A telescopic column is locked by a slit collar. Between collar and sliding tube goes a liner, which this brief covers.

- Sliding tube: aluminium, 45 mm outside, concentric with the collar.
- Collar: 48.0 mm bore when unstressed, with one 3 mm slit along it.
- Axial room: 13.5 mm, from the end of a fixed tube (48 outside, 1.3 wall) up to a lip of 46.2 mm bore.
- With the screw tight, the column must bear 245 N.
- With it slack, the column weighs 45 N and must not fall, yet a hand must be able to slide it through 160 mm.
- It must not mark the tube. No lubricant; indoor dust.
- 2,000 a year.

Sliding dry on aluminium without marking it suggests acetal. The shape is only a curved strip, so it is cut flat by laser and rolled hot over a mandrel, with no mould to pay for.

Thickness does the real work. Two walls of 1.6 mm round a 45 mm tube make 48.2 mm, in a bore of 48.0 mm. The liner therefore springs the slack collar open by 0.2 mm and keeps a light grip on the tube. That drag has to exceed 45 N and still yield to a hand, which a test must confirm. Stock sheet can't be trusted with this: it may be 0.1 mm thin, and two such walls lose the whole 0.2 mm, so the slack column would fall. So each sheet is measured before it is cut, and only 1.60 to 1.65 mm is used, which springs the collar by 0.2 to 0.3 mm at the nominal tube and bore; the test for holding needs the thinnest liner, on the smallest tube and in the widest bore.

The strip is 13.3 mm high, so it has 0.2 mm of play between the fixed tube's end and the lip, and can't creep out with the sliding tube. Its ends stand 4 mm apart. That gap lies at the collar's 3 mm slit, so the ends don't meet before the collar has closed.

CAD program (build123d, mm):

```python
"""Clamp liner."""

import math
from build123d import *

LOWER_TUBE = (48, 1.3)
UPPER_TUBE = (45, 1.2)
CLAMP_H = 30
CLAMP_LIP = 1.5
LINER_T = 1.6  # measure the sheet and use only 1.60 to 1.65: at 1.5 nothing is left of CLAMP_SPRUNG
LINER_GAP = 4
CLAMP_SPRUNG = 0.2


def polar(r, angle, centre=(0, 0)):
    return centre[0] + r * math.cos(math.radians(angle)), centre[1] + r * math.sin(math.radians(angle))


def upward(face):
    return face if face.normal_at().Z > 0 else -face


def wedge(r0, r1, a0, a1, at=(0, 0)):
    """Part of a ring, from angle a0 to a1."""
    outer, inner = ([polar(r, a, at) for a in (a0, (a0 + a1) / 2, a1)] for r in (r1, r0))
    return upward(Face(Wire([Edge.make_three_point_arc(*outer), Edge.make_line(outer[2], inner[2]), Edge.make_three_point_arc(*inner[::-1]), Edge.make_line(inner[0], outer[0])])))


def pad(sketch, z0, z1, draft=0, edge=0, mode=Mode.ADD, on=Location()):
    """Extrudes sketches from level z0 to z1. They narrow by draft, and the far edge is rounded."""
    way, solids = math.copysign(1, z1 - z0), []
    for face in sketch if isinstance(sketch, list) else sketch.faces():
        solid = extrude(face.moved(Pos(Z=z0)), abs(z1 - z0), dir=(0, 0, way), mode=Mode.PRIVATE).solid()
        if draft:
            solid = solid.draft([f for f in solid.faces() if abs(f.normal_at().Z) < 0.5], Plane((0, 0, z0), z_dir=(0, 0, way)), draft)
        if edge:
            solid = solid.fillet(edge, [e for e in solid.edges() if abs((e @ 0).Z - z1) + abs((e @ 0.5).Z - z1) < 1e-4])
        solids.append(solid.moved(on))
    return add(solids, mode=mode)


CLAMP_BORES = (LOWER_TUBE[0] + 0.2, UPPER_TUBE[0] + 2 * LINER_T - CLAMP_SPRUNG)
CLAMP_LIP_Z = CLAMP_H / 2 - CLAMP_LIP
LINER_H, LINER_R = CLAMP_LIP_Z - 0.2, CLAMP_BORES[1] / 2 - LINER_T
LINER_SPAN = 360 - math.degrees(LINER_GAP / LINER_R)

with BuildPart() as liner:
    pad(wedge(LINER_R, LINER_R + LINER_T, -LINER_SPAN / 2, LINER_SPAN / 2), 0, LINER_H)

result = liner.part
```
